An infrared sensor counts the turning of a cart's 254 mm wheel and needs a target on the tyre that shows and hides a reflecting surface at least once every 40 mm of travel. The tyre's outer wall is flat between 80 and 101 mm from the axle; the sensor looks inward at the axle from a distance of 104 mm, 24 mm outboard of that wall, through two 5 mm windows side by side along the direction of turning, 11 mm over both. Six patches of cloth tape inside the target hold it to the tyre's wall and reach 10 mm up from it. The wheel makes 65 turns a minute in dry surroundings, nothing else touches the target, and the yearly need is two.

A sensor that looks at the axle needs teeth standing up from the tyre, not a flat disc. The part is a crown 192 mm across, which stands on the flat wall and leaves 8 mm to the sensor.

White card reflects infrared, weighs almost nothing and gives way if it is knocked. A toothed strip of 0.5 mm card, about 601 mm long, is laser-cut and rolled, so there is no tooling to pay for.

There are 26 teeth, with gaps as wide as the teeth. One tooth passes every 798 / 26 = 31 mm of travel, inside the 40 mm asked. Each is 11.6 mm wide, which covers both windows at once and gives a full signal.

The lower 16 mm form a band that joins the teeth and takes the 10 mm of tape. The band is open at the seam and would spring apart by itself; the tape holds it round on the tyre. The teeth rise another 16 mm, so the sensor looks at their mid height. The seam lies in a gap, where it cannot split a tooth.

The model, in CadQuery:

```python
"""Encoder ring. A toothed card strip rolled into a crown, with its seam in a gap on +x."""

import cadquery as cq

CROWN_D, CROWN_BAND, CROWN_TOOTH, CROWN_TEETH, CARD, CROWN_SEAM = 192, 16, 16, 26, 0.5, 0.4

step = 360 / CROWN_TEETH


def wall(height, start, arc):
    return (
        cq.Workplane("XZ")
        .moveTo(CROWN_D / 2 - CARD, 0)
        .rect(CARD, height, centered=False)
        .revolve(arc, (0, 0, 0), (0, 1, 0))
        .rotate((0, 0, 0), (0, 0, 1), start)
    )


band = wall(CROWN_BAND, CROWN_SEAM / 2, 360 - CROWN_SEAM)
tooth = wall(CROWN_BAND + CROWN_TOOTH, step / 4, step / 2).val()
teeth = (
    cq.Workplane("XY")
    .polarArray(0, 0, 360, CROWN_TEETH)
    .eachpoint(lambda loc: tooth.moved(loc))
)

result = band.union(teeth)
```
